The moving table of a small etching press carries a 127 x 178 mm printing plate, paper and a 200 x 140 mm felt through two rollers that squeeze it with up to 5 kN. It lies loose on the 31 mm lower roller, runs between guides 157 mm apart and travels 105 mm each way from the roller's axis, with wheels 130 mm each side of that axis. M4 x 8 screws with nuts beneath (7 mm across flats, 3.2 mm thick) end the travel against fixed faces 28.5 mm each side of the axis, which reach from 29 to 46 mm off the centreline; at one end the felt may lie over the screws, so nothing may stand up there. Damp paper and ink are usual, and 500 are needed a year.

Travel fixes the stop holes: 105 mm, plus 28.5 mm to the fixed face, plus half a nut, puts them 137 mm from the middle. They sit 33 mm off the centreline, so the whole flat of the nut meets the stop. Another 5.5 mm beyond the holes makes the bed 285 mm long.

The width of 156.5 mm leaves 0.25 mm at each guide. 6061 aluminium plate resists damp and keeps the loose bed light, at about 0.57 kg. It is cut to outline, drilled and tumbled, with 3 mm corner radii.

The stock thickness of 4.76 mm suits the M4 x 8 screws: 3.24 mm comes out below, which fills the nut and no more. At the felt's end the two holes are countersunk 2.3 mm deep, so the heads lie flush and about half the thickness remains under them.

The part in CadQuery (millimetres):

```python
"""Bed."""

import cadquery as cq

M4 = 4
M6 = 6
M4_CLEAR = 4.3
CSK_D = {M4: 8.96, M6: 13.44}
BED_L = 285
BED_W = 156.5
BED_T = 4.76
BED_R = 3
STOP_X, STOP_Y = BED_L / 2 - 5.5, 33  # the nuts under these screws, and the sunk pair at the felt's end


def sheet(length, width, thickness, corner):
    return cq.Workplane("XY").rect(length, width).extrude(thickness).edges("|Z").fillet(corner)


bed = (
    sheet(BED_L, BED_W, BED_T, BED_R)
    .faces(">Z")
    .workplane(origin=(0, 0, BED_T))
    .rarray(2 * STOP_X, 2 * STOP_Y, 2, 2)
    .hole(M4_CLEAR)
    .faces(">Z")
    .workplane(origin=(0, 0, BED_T))
    .pushPoints([(STOP_X, -STOP_Y), (STOP_X, STOP_Y)])
    .cskHole(M4_CLEAR, CSK_D[M4], 90)
)

result = bed
```
